Body of a robot changer's tool plate; everything mounts in it. Millimetres from the tool face's centre; coupling face at z 58.5.
- Cam carrier: 90 across, through the centre. Cams at 30°, 150°, 270°: 24 wide, to radius 60, down to z 20.5; screwdriver access at z 29.
- Lock pins 12 × 94, crosswise at radius 53, z 46: 20 kN each; M5 retainers 23 off centre.
- Bushes 27 × 18 at (±99, 32): 11.1 kN sideways, radial M5; 49 long pins enter.
- M12 screws: (±60, 63), (±78, 16), (±28, −95). Dowels 10: (±92, 64).
- Contact block 28 × 17 at (0, −83), M4 key at z 48.5; plug 22 and wires below.
- Connector: y −120, z 23, M3 on 34.9 square.
- Modules between cams: seat z 10.5, standard M5 and dowel pattern.

400 yearly; 3.0 kg maximum: the whole plate may weigh 3.5 kg, and the parts mounted in it take 0.5 kg.

Strength beside the lock pins and the 3.0 kg limit both point to 7075-T6, turned from a disc, milled on both faces and hard anodised.

Full height is kept only on three lobes, 94 mm wide at the pins to match them. A 4.5 mm flange and ledges at 10.5 mm join them and seat the modules. The diameter of 248 mm leaves 6.5 mm outside the bush seats.

Lobes 94 mm wide right out to the rim would make the body too heavy: about 1140 cm³ at 2.81 g/cm³ is 3.2 kg, 0.2 kg over the limit. So above the ledges they narrow to 81 mm, from 65 mm off the plate's centre out to the rim. That takes off 0.26 kg and leaves about 1048 cm³, or 2.94 kg. It keeps the full width at the lock pins, 2.5 mm beside the front screws' counterbores and 5.2 mm beside the bush seats. The left lobe's teaching mark opens to the lobe's side; at 82 mm its edge would lie on that side and leave a feather of metal at the mark's round end.

The opening's flats stand at 45.5 mm to clear the carrier. That leaves 53 − 6 − 45.5 = 1.5 mm beside each pin bore, the weakest place. The bores run through the whole lobe, so a pin has 34.5 mm of cheek on each side to bed in.

Cam pockets are 25 mm wide and 39 mm deep, with R6 corners for the cutter. Two release holes run out along their lobes. The front one turns 60° into a bay and misses the 24 mm wire well by 2.9 mm.

Bush seats end on a shoulder above a 22 mm through hole, which clears the long pins and admits a drift.

The part in CadQuery (millimetres):

```python
"""Housing."""

import cadquery as cq
from math import cos, radians, sin, sqrt, tan

PLATE_D, HEIGHT, FLANGE_T = 248, 58.5, 4.5
RIGHT, LEFT, FRONT = LOBES = (30, 150, 270)
BAY_TURN = 60  # from a lobe's centre line to the next bay's
LOBE_W, LOBE_ROOT_R = 94, 12
LOBE_END_U, LOBE_END_W, LOBE_END_R = 65, 81, 6  # outside the lock pins the lobes are narrower, to save weight
FLAT_U = 120  # connector flat on the front lobe
LEAD_IN = 0.4
OPENING_U, OPENING_W, SCALLOP_R, BULGE_R = 45.5, 78, 12, 10
POCKET_U, POCKET_W, POCKET_DEPTH, POCKET_R = 65, 25, 39, 6
RELEASE_D, RELEASE_Z = 10, 29  # one to each pocket: a screwdriver pushes the cam back through it
FRONT_RELEASE_U = 60  # the front pocket's hole aims here, at the cam's nose, from the left bay and past the wire well
LEDGE_Z, LEDGE_W = 10.5, 6.5
PAD_U, PAD_W, PAD_BLEND_R = 94, 14, 16
APEX_PAD_R, APEX_BLEND_R = 67.5, 12
MODULE_SCREW, APEX_SCREW_R = (102, 56), 64
MODULE_DOWEL, MODULE_DOWEL_D = (93.5, 52.5), 5
MODULE_DOWEL_DEPTH = 6
FLOOR_HOLE_R, FLOOR_HOLE_D = 85, 11
M3, M4, M5, M6 = 3, 4, 5, 6
PITCH = {M3: 0.5, M4: 0.7, M5: 0.8, M6: 1}
THREAD_MOUTH = 0.25
BOLTS = [(side * x, y) for x, y in ((60, 63), (78, 16), (28, -95)) for side in (1, -1)]
BOLT_D, COUNTERBORE_D, COUNTERBORE_DEPTH = 14, 20, 17.5
DOWELS = [(side * 92, 64) for side in (1, -1)]
DOWEL_D, DOWEL_L, DOWEL_OUT = 10, 32, 12
DOWEL_HOLE_DEPTH = DOWEL_L - DOWEL_OUT
PIN_D, PIN_U, PIN_Z, PIN_SCREW_V = 12, 53, 46, 23
BUSH_X, BUSH_Y = 99, 32
BUSHES = {RIGHT: (BUSH_X, BUSH_Y), LEFT: (-BUSH_X, BUSH_Y)}
BUSH_D = 27
BUSH_L = 18
BUSH_SUNK = 0.2
TAPER_PIN_ROOM_D = 22  # also lets a drift reach the bush
BUSH_SCREW_Z = HEIGHT - BUSH_SUNK - BUSH_L / 2
MARKS = ((RIGHT, 114, 0), (LEFT, 107.5, 40))
MARK_W, MARK_DEPTH, NOTCH_DEPTH = 2, 1, 2
NOTCH_L = 5
CONTACT_U = 83
INSULATOR_D = 28
INSULATOR_L = 17
KEY_Z = 48.5
KEY_ACCESS_D = 4.5
KEY_ACCESS_DEPTH = 14
WELL_D, WELL_FLOOR_Z, WIRE_WAY_D = 24, 9, 32
OUTLET_Z = 23
SHELL_HOLES = 34.9
SCREW_THREAD_DEPTH, SCREW_DRILL_DEPTH = 9, 11
DRILL_POINT = 118


def on_lobe(lobe, u, v=0):
    """x and y of the place u, v on a lobe."""
    turn = radians(lobe)
    return u * cos(turn) - v * sin(turn), u * sin(turn) + v * cos(turn)


def facing_out(lobe, xy, z):
    """A plane at xy and z whose normal points outward along a lobe, and whose y is up."""
    return cq.Plane((*xy, z), (*on_lobe(lobe, 0, 1), 0), (*on_lobe(lobe, 1), 0))


def point_length(d):
    """Length of a drill's point."""
    return d / 2 / tan(radians(DRILL_POINT / 2))


LEDGE_V, PAD_V = LOBE_W / 2 + LEDGE_W, LOBE_W / 2 + PAD_W
PAD_BLEND_U = PAD_U - sqrt(PAD_BLEND_R ** 2 - (PAD_BLEND_R - PAD_V + LEDGE_V) ** 2)
APEX_PAD_U = 2 * (APEX_PAD_R - LEDGE_V * sin(radians(BAY_TURN)))
MODULE_SCREWS = [place for lobe in LOBES for place in (on_lobe(lobe, MODULE_SCREW[0], -MODULE_SCREW[1]),
                                                       on_lobe(lobe, *MODULE_SCREW), on_lobe(lobe + BAY_TURN, APEX_SCREW_R))]
MODULE_DOWELS = [on_lobe(lobe, MODULE_DOWEL[0], side * MODULE_DOWEL[1]) for lobe in LOBES for side in (-1, 1)]
FLOOR_HOLES = [on_lobe(lobe + BAY_TURN, FLOOR_HOLE_R) for lobe in LOBES]
PIN_SCREWS = [on_lobe(lobe, PIN_U, PIN_SCREW_V) for lobe in LOBES]
PIN_FACES = [cq.Plane((*on_lobe(lobe, PIN_U, LOBE_W / 2), PIN_Z), (0, 0, 1), (*on_lobe(lobe, 0, 1), 0)) for lobe in LOBES]
BUSH_SCREW_AXES = [facing_out(lobe, place, BUSH_SCREW_Z) for lobe, place in BUSHES.items()]
OUTLET_SCREWS = [(x * SHELL_HOLES / 2, y * SHELL_HOLES / 2) for x, y in ((1, 1), (-1, 1), (-1, -1), (1, -1))]
OUTLET_FACE = facing_out(FRONT, (0, -FLAT_U), OUTLET_Z)
KEY_FACE = facing_out(FRONT, (0, -FLAT_U), KEY_Z)
RELEASE_AXES = [*[facing_out(lobe, on_lobe(lobe, POCKET_U), RELEASE_Z) for lobe in BUSHES],
                facing_out(FRONT - BAY_TURN, (0, -FRONT_RELEASE_U), RELEASE_Z)]


def nearest_centre(body, count):
    """The upright edges nearest the plate's centre, the nearest first."""
    return body.edges("|Z").sort(lambda edge: edge.Center().x ** 2 + edge.Center().y ** 2)[:count]


def on_each_lobe(body):
    """A body drawn along x, repeated on the three lobes and joined."""
    right, left, front = [body.rotate((0, 0, 0), (0, 0, 1), lobe) for lobe in LOBES]
    return right.union(left).union(front)


def drilled(d, depth):
    """A blind hole with its drill point, from z = 0 down."""
    return (
        cq.Workplane("XZ")
        .polyline([(0, 0), (0, -depth - point_length(d)), (d / 2, -depth), (d / 2, 0)])
        .close()
        .revolve(360, (0, 0), (0, 1))
        .val()
    )


rim, face = PLATE_D / 2, cq.Workplane("XY", origin=(0, 0, HEIGHT))
outward = (False, True, False)
module_dowel_hole = drilled(MODULE_DOWEL_D, MODULE_DOWEL_DEPTH)
screw_pilot = drilled(M3 - PITCH[M3], SCREW_DRILL_DEPTH)

# Flange, module ledges and lobes, trimmed to the rim and the connector flat
ledges = on_each_lobe(
    cq.Workplane("XY")
    .moveTo(0, 0)
    .lineTo(*on_lobe(BAY_TURN, APEX_PAD_R))
    .lineTo(APEX_PAD_U, LEDGE_V)
    .lineTo(PAD_BLEND_U, LEDGE_V)
    .radiusArc((PAD_U, PAD_V), -PAD_BLEND_R)
    .lineTo(rim, PAD_V)
    .lineTo(rim, 0)
    .mirrorX()
    .extrude(LEDGE_Z)
)
ledges = nearest_centre(ledges, 6).fillet(APEX_BLEND_R)

lobes = on_each_lobe(
    cq.Workplane("XY")
    .box(LOBE_END_U, LOBE_W, HEIGHT, centered=outward)
    .union(cq.Workplane("XY").box(rim + 1, LOBE_END_W, HEIGHT, centered=outward))
)
lobes = nearest_centre(lobes, 9)[3:].fillet(LOBE_END_R)
lobes = nearest_centre(lobes, 3).fillet(LOBE_ROOT_R)

flat_end = sqrt(rim ** 2 - FLAT_U ** 2)
outline = (
    cq.Workplane("XY")
    .moveTo(-flat_end, -FLAT_U)
    .threePointArc((0, rim), (flat_end, -FLAT_U))
    .close()
    .extrude(HEIGHT)
)
housing = cq.Workplane("XY").circle(rim + 1).extrude(FLANGE_T).union(ledges).union(lobes).intersect(outline)

# Central opening, cam pockets and emergency release holes
opening = on_each_lobe(cq.Workplane("XY").box(OPENING_U, OPENING_W, HEIGHT, centered=outward))
opening = nearest_centre(opening, 9)[3:].fillet(SCALLOP_R)
opening = nearest_centre(opening, 3).fillet(BULGE_R)
housing = housing.cut(opening)
pocket = (
    cq.Workplane("XY", origin=(0, 0, HEIGHT - POCKET_DEPTH))
    .box(POCKET_U, POCKET_W, POCKET_DEPTH, centered=outward)
    .edges("|Z")
    .fillet(POCKET_R)
)
for lobe in LOBES:
    housing = housing.cut(pocket.rotate((0, 0, 0), (0, 0, 1), lobe))
for axis in RELEASE_AXES:
    housing = housing.cut(cq.Workplane(axis).circle(RELEASE_D / 2).extrude(rim))

# Lock pin bores, through each lobe, and their set screws
for pin_face in PIN_FACES:
    housing = housing.copyWorkplane(cq.Workplane(pin_face)).cskHole(PIN_D, PIN_D + 2 * LEAD_IN, 90, LOBE_W)
housing = (
    housing.copyWorkplane(face)
    .pushPoints(PIN_SCREWS)
    .cskHole(M5, M5 + 2 * THREAD_MOUTH, 90, HEIGHT - PIN_Z)
)

# Bush seats and their set screws
housing = (
    housing.copyWorkplane(face)
    .pushPoints(list(BUSHES.values()))
    .cskHole(BUSH_D, BUSH_D + 2 * LEAD_IN, 90, BUSH_L + BUSH_SUNK)
    .pushPoints(list(BUSHES.values()))
    .hole(TAPER_PIN_ROOM_D)
)
for axis in BUSH_SCREW_AXES:
    housing = housing.cut(cq.Workplane(axis).circle(M5 / 2).extrude(BUSH_D))

# Mounting bolts and dowels
housing = (
    housing.copyWorkplane(face)
    .pushPoints(BOLTS)
    .cboreHole(BOLT_D, COUNTERBORE_D, COUNTERBORE_DEPTH)
    .copyWorkplane(cq.Workplane(cq.Plane((0, 0, 0), (-1, 0, 0), (0, 0, -1))))
    .pushPoints(DOWELS)
    .cskHole(DOWEL_D, DOWEL_D + 2 * LEAD_IN, 90, DOWEL_HOLE_DEPTH)
)

# Module screws and dowel holes, and the hole in each bay's floor
housing = (
    housing.copyWorkplane(cq.Workplane("XY", origin=(0, 0, LEDGE_Z)))
    .pushPoints(MODULE_SCREWS)
    .cskHole(M5, M5 + 2 * THREAD_MOUTH, 90, LEDGE_Z)
    .pushPoints(MODULE_DOWELS)
    .cutEach(lambda place: module_dowel_hole.moved(place), True)
    .copyWorkplane(cq.Workplane("XY", origin=(0, 0, FLANGE_T)))
    .pushPoints(FLOOR_HOLES)
    .cskHole(FLOOR_HOLE_D, FLOOR_HOLE_D + 2 * LEAD_IN, 90, FLANGE_T)
)

# Insulator seat, wire way, and the threads in the connector flat
housing = (
    housing.copyWorkplane(face)
    .pushPoints([(0, -CONTACT_U)])
    .cskHole(INSULATOR_D, INSULATOR_D + 2 * LEAD_IN, 90, INSULATOR_L)
    .pushPoints([(0, -CONTACT_U)])
    .hole(WELL_D, HEIGHT - WELL_FLOOR_Z)
    .copyWorkplane(cq.Workplane(OUTLET_FACE))
    .cskHole(WIRE_WAY_D, WIRE_WAY_D + 2 * LEAD_IN, 90, FLAT_U - CONTACT_U)
    .pushPoints(OUTLET_SCREWS)
    .cskHole(M3, M3 + 2 * THREAD_MOUTH, 90, SCREW_THREAD_DEPTH)
    .pushPoints(OUTLET_SCREWS)
    .cutEach(lambda place: screw_pilot.moved(place), True)
    .copyWorkplane(cq.Workplane(KEY_FACE))
    .cboreHole(M4, KEY_ACCESS_D, KEY_ACCESS_DEPTH, FLAT_U - CONTACT_U)
)

# Teaching marks
for lobe, u, v in MARKS:
    housing = (
        housing.copyWorkplane(face)
        .pushPoints([on_lobe(lobe, rim, v)])
        .slot2D(2 * (rim - u) + MARK_W, MARK_W, lobe)
        .cutBlind(-MARK_DEPTH)
    )
housing = (
    housing.copyWorkplane(cq.Workplane(facing_out(FRONT, (0, -FLAT_U), HEIGHT)))
    .slot2D(2 * NOTCH_L + MARK_W, MARK_W, 90)
    .cutBlind(-NOTCH_DEPTH)
)

result = housing
```
